A sliding valve is needed in the body of an oil pump. Pushed forward by the pump's oil, it must shut a vent hole before any oil is delivered through it; pushed back, it must open that vent to the line in front.

The bore is 7.00 mm, honed and hard anodised. From its flat floor: pump oil enters at the side through a 3 mm hole centred at 1.3 mm; the 2 mm vent hole is centred at 11 mm; the forward stop, a ring of 5 mm inside and 6.6 mm outside diameter, is at 14.5 mm. No rubber seal fits here.

A 4 mm delivery ball rests on the spool's front. Its spring presses with 0.2 N at the back and 0.43 N forward. Delivery should start near 0.6 bar. Pressure reaches 72 bar, in mineral oil. Annual need: 1,500.

With no rubber seal, the fit itself must hold 72 bar and last. The spool is turned from 100Cr6, hardened and ground to 6.985 mm, which leaves 0.015 mm of play.

It is 10.5 mm long, so it travels 4 mm to the stop. At the back, its front edge leaves 1.5 mm of the 2 mm vent hole open. Forward, the 7.5 mm land reaches from 7 to 14.5 mm and overlaps the hole by 3 mm behind and 2.5 mm ahead, less the 0.3 mm chamfers.

A tail, 5 mm in diameter and 3 mm long, stands on the floor and leaves a ring-shaped space where the pump's oil enters.

A 3 mm hole runs right through, and its front edge is the ball's seat. The spring's 0.43 N then holds the ball shut to 0.6 bar, but the whole spool moves at 0.11 bar. So the vent closes first.

The model, in CadQuery:

```python
"""Spool. Carries the delivery seat; forward it covers the vent hole, back it opens the line to the tank.

z = 0 is the front face with the ball's seat; the tail points to -z and ends at z = -10.5, which is the bore's floor when the spool is back.
"""

import cadquery as cq

FINE_EDGE = 0.3
SPOOL_D = 7
SPOOL_PLAY = 0.015
SPOOL_LAND = 7.5
SPOOL_TAIL_D = 5
SPOOL_TAIL = 3
SEAT_D = 3

spool = (
    cq.Workplane("XY")
    .circle((SPOOL_D - SPOOL_PLAY) / 2)
    .extrude(-SPOOL_LAND)
    .edges("%CIRCLE")
    .chamfer(FINE_EDGE)
    .faces("<Z")
    .workplane()
    .circle(SPOOL_TAIL_D / 2)
    .extrude(SPOOL_TAIL)
    .faces("<Z")
    .workplane()
    .hole(SEAT_D)
)

result = spool
```
